A robot charges through two copper bars in a recess in its side, and this piece is the recess's floor and holds them. Measured from the recess's middle: its wall frame is 70 mm wide and 154 high, with ears to 88 mm above and below, and M4 screws pass through it at ± 82 mm. The bars, 12 x 84 mm, stand upright 15 mm to either side, their middles 27 mm low. Each has M5 threads 28 mm above and below its middle, and an M6 thread in the middle for a cable lug, which clamps against the bar over a copper sleeve 11 mm thick and 8 mm long. The station presses with about 100 N in all. The bars carry 48 V and 40 A and grow warm. One per robot, 200 a year.

It must insulate, stay stiff when warm and hold two live bars in place. Phenolic laminate does all three, where a thermoplastic would creep under the screws beside a warm bar. It comes in strip, so the piece is sawn to 70 x 180 mm, which covers the frame and its ears, and drilled.

At 6 mm thick, 100 N over the 164 mm between the outer screws gives 4.1 N m. Across the large holes 47 mm of width remain, so the stress is about 15 MPa, even without the frame's support.

The current path must not depend on plastic under pressure. Each sleeve therefore passes through an 11.5 mm hole with play all round. At 8 mm it is longer than the plate is thick, so the lug clamps copper on copper and the plate carries none of that force. Two 5.5 mm holes a bar take the M5 screws that hold it, and 4.5 mm holes take the outer ones. Between the bars 18 mm of laminate stay bare.

CAD program (CadQuery, mm):

```python
"""Charge plate. The terminals' sleeves pass through it, so that it carries no contact pressure."""

import cadquery as cq

SIDES = (1, -1)
CLEAR = {3: 3.4, 4: 4.5, 5: 5.5, 6: 6.6, 8: 9, 10: 11}
CHARGE_POCKET = (62, 146, 22)
POCKET_SCREW = 9
BAR_X = 15
BAR_DROP = 27
BAR_SCREW = 28
CHARGE_PLATE = (70, 180)
CHARGE_PLATE_T = 6
TERMINAL_SLEEVE = (11, 8)


def pocket_screws(size):
    """The two screws of a pocket, from its middle."""
    return [(0, s * (size[1] / 2 + POCKET_SCREW)) for s in SIDES]


plate = (
    cq.Workplane("XY")
    .rect(*CHARGE_PLATE)
    .pushPoints(pocket_screws(CHARGE_POCKET))
    .circle(CLEAR[4] / 2)
    .pushPoints([(s * BAR_X, t * BAR_SCREW - BAR_DROP) for s in SIDES for t in SIDES])
    .circle(CLEAR[5] / 2)
    .pushPoints([(s * BAR_X, -BAR_DROP) for s in SIDES])
    .circle((TERMINAL_SLEEVE[0] + 0.5) / 2)
    .extrude(-CHARGE_PLATE_T)
)

result = plate
```
